One wheel design for all four corners of a tracked pool robot; that makes 120,000 a year. Datum: wheel axis and inner face, mm outward.

- It turns on a fixed HDPE sleeve, 36.3 long, 27 across at its outer end and 26.3 at its inner end. A 35 mm flange beyond the outer end keeps the wheel on.
- Rear: a 24-tooth gear, module 2.5, drives it from 1 to 13 mm, at 87.5 mm between centres.
- From 14 mm out runs a rubber track, inner radius 59.7, with 114 inner teeth 3.4 high and 29 wide, 8.4 apart at radius 61.5.
- Front: it turns a brush pinion inside it, 12 teeth, module 2, shifted 0.3, from 1.6 to 9.6 mm, at 37 mm between centres.
- A snap-on cover enters the outer side: skirt radius 50.35, barbs to 51.3, catching 3.9 mm in.
- Rear: a driver must reach two screws with 7.6 heads, 33 mm above and below the axis.

Stall torque is 5 N m; the track pulls with 90 N. It runs at 29 rpm in sandy pool water, without grease.

The centre distances fix both gears. Outside, 2 × 87.5 / 2.5 - 24 gives 46 teeth. Inside, 37 mm at module 2 gives 12 + 37 = 49. At radius 61.5 the 46 gaps also lie 8.4 mm apart, so the same outer teeth run the full 45 mm width and carry the track.

Acetal is moulded here because teeth and bore run wet without grease. A stall puts 87 N on a tooth 12 mm wide, about 7 MPa at its root.

The ring gear lies from 2 to 10 mm, backed by a 2.4 mm web. Six 1.8 mm ribs tie the 33 mm hub to the drum. Six 9 mm holes in the web let the driver through. The bore tapers with the sleeve and has about 0.26 mm of play on it. A bead 0.9 mm high inside the outer rim holds the cover.

The bead's inward face slopes at 45°, from radius 51.4 at 41.2 mm to 50.5 at 42.1 mm. With a square face, the wheel couldn't be stripped off the mould's core without tearing the bead. Once the teeth are out of their cavity, the rim stretches 1.8% over the core, which acetal bears. The cover's barbs still catch, as they reach 0.8 mm further out than the bead's crest.

The model, in CadQuery:

```python
"""Wheel. A toothed drum for track and drive gear, with the brush's ring gear on its inner side."""

import math
import cadquery as cq

DRAFT, LEAST_DRAFT = 1.0, 0.55
RIB = 1.8
COVE, RIB_COVE = 1.3, 0.7  # inside corners between walls, and at the roots of ribs and bosses
GAP = 0.3  # between mouldings that pass or run
WHEEL_W = 45
WHEEL_BORE = 51.4
WHEEL_HOLE_R = 33
MODULE = 2.5
WHEEL_TEETH = 46
BACKLASH = 0.25
RING_MODULE = 2
RING_TEETH = 49
PINION_SHIFT = 0.3
BUSH_D = 27
BUSH_L = 36.3
HUB_D = 33
WHEEL_BEAD_R = WHEEL_BORE - 0.9


def polar(r, degrees):
    return r * math.cos(math.radians(degrees)), r * math.sin(math.radians(degrees))


def lean(depth, draft=DRAFT):
    """How far a drafted face moves over that depth."""
    return abs(depth) * math.tan(math.radians(draft))


def spun(section):
    """The outline (radius, z) revolved about the z axis."""
    return cq.Workplane("XZ").polyline(section).close().revolve(360, (0, 0, 0), (0, 1, 0))


def teeth(module, count, z, tip, root, thick, shrink=0):
    """A gear's outline, with a tooth on +x: involute flanks from the radius root to tip, thick at the pitch circle."""
    pitch = module * count / 2
    base = pitch * math.cos(math.radians(20))

    def involute(r):
        a = math.acos(base / r)
        return math.tan(a) - a

    def half(r):
        return math.degrees((thick / 2 - shrink) / pitch + involute(pitch) - involute(r))

    middle = (root + tip) / 2
    gear = cq.Workplane("XY", origin=(0, 0, z))
    for k in range(count):
        def spot(r, way):
            return polar(r - shrink, 360 * k / count + way * half(r))

        gear = gear.lineTo(*spot(root, -1)) if k else gear.moveTo(*spot(root, -1))
        gear = (
            gear.threePointArc(spot(middle, -1), spot(tip, -1))
            .lineTo(*spot(tip, 1))
            .threePointArc(spot(middle, 1), spot(root, 1))
        )
    return gear.close()


web, hub, bore = (10, 12.4), HUB_D / 2, BUSH_D / 2 + 0.12

# toothed drum
pitch = MODULE * WHEEL_TEETH / 2
sizes = (pitch + MODULE, pitch - 1.25 * MODULE, MODULE * math.pi / 2 - BACKLASH)
blank = cq.Solid.makeLoft(
    [
        teeth(MODULE, WHEEL_TEETH, 0, *sizes).val(),
        teeth(MODULE, WHEEL_TEETH, WHEEL_W, *sizes, lean(WHEEL_W, LEAST_DRAFT)).val(),
    ],
    True,
)
wheel = cq.Workplane(obj=blank).rotate((0, 0, 0), (0, 0, 1), 90)

# ring gear and its mouth
ring_pitch = RING_MODULE * RING_TEETH / 2
ring = teeth(
    RING_MODULE,
    RING_TEETH,
    2,
    ring_pitch + RING_MODULE * (1.25 + PINION_SHIFT),
    ring_pitch - RING_MODULE * (0.85 - PINION_SHIFT),
    RING_MODULE * (math.pi / 2 + 2 * PINION_SHIFT * math.tan(math.radians(20))) + BACKLASH,
).extrude(web[0] - 2)
wheel = wheel.cut(ring).cut(spun([(0, 0), (52.5, 0), (52.5 - lean(2, 3), 2), (0, 2)]))

# the bead slopes inward at 45 degrees, to strip off the core
wheel = wheel.cut(
    spun(
        [
            (0, web[1]),
            (WHEEL_BORE - 0.3, web[1]),
            (WHEEL_BORE, WHEEL_W - 3.8),
            (WHEEL_BEAD_R, WHEEL_W - 2.9),
            (WHEEL_BEAD_R, WHEEL_W - 2.8),
            (WHEEL_BORE + 0.2, WHEEL_W),
            (0, WHEEL_W),
        ]
    )
)

# hub, with coves where it and the drum meet the web
wheel = wheel.union(
    spun([(0, 0), (hub - 0.2, 0), (hub, web[0]), (hub, web[1]), (hub - 0.25, BUSH_L - GAP), (0, BUSH_L - GAP)])
)
wheel = wheel.edges(cq.selectors.BoxSelector((-1, -1, web[0] - 0.1), (1, 1, web[1] + 0.1))).fillet(COVE)

# ribs
rib_start, rib_end = hub - 1, WHEEL_BORE + 0.5
rib_foot, rib_top = web[1] - 1, BUSH_L - 6
narrowing = 2 * lean(rib_top - rib_foot, LEAST_DRAFT)
rib = (
    cq.Workplane("XY", origin=((rib_start + rib_end) / 2, 0, rib_foot))
    .rect(rib_end - rib_start, RIB)
    .workplane(offset=rib_top - rib_foot)
    .rect(rib_end - rib_start - narrowing, RIB - narrowing)
    .loft(ruled=True)
)
for k in range(6):
    wheel = wheel.union(rib.rotate((0, 0, 0), (0, 0, 1), 60 * k))


def rib_root(edge):
    """Whether a rib meets the web, hub or drum there; its long top edges stay sharp."""
    c = edge.Center()
    beside_rib = math.hypot(c.x, c.y) < rib_end and math.cos(6 * math.atan2(c.y, c.x)) > 0
    if not beside_rib or not web[0] + 1 < c.z < rib_top + 0.01:
        return False
    return c.z < rib_top - 0.01 or edge.Length() < 2 * RIB


wheel = wheel.edges().filter(rib_root).fillet(RIB_COVE)

# bore for the bush, and holes through the web
wheel = wheel.cut(
    spun(
        [
            (0, 0),
            (bore - lean(BUSH_L, LEAST_DRAFT), 0),
            (bore, BUSH_L - 1),
            (bore + 0.5, BUSH_L - GAP),
            (0, BUSH_L - GAP),
        ]
    )
)
holes = (
    cq.Workplane("XY", origin=(0, 0, web[0] - 1))
    .polarArray(WHEEL_HOLE_R, 30, 360, 6)
    .circle(9 / 2)
    .extrude(web[1] - web[0] + 2)
)
wheel = wheel.cut(holes)

result = wheel
```
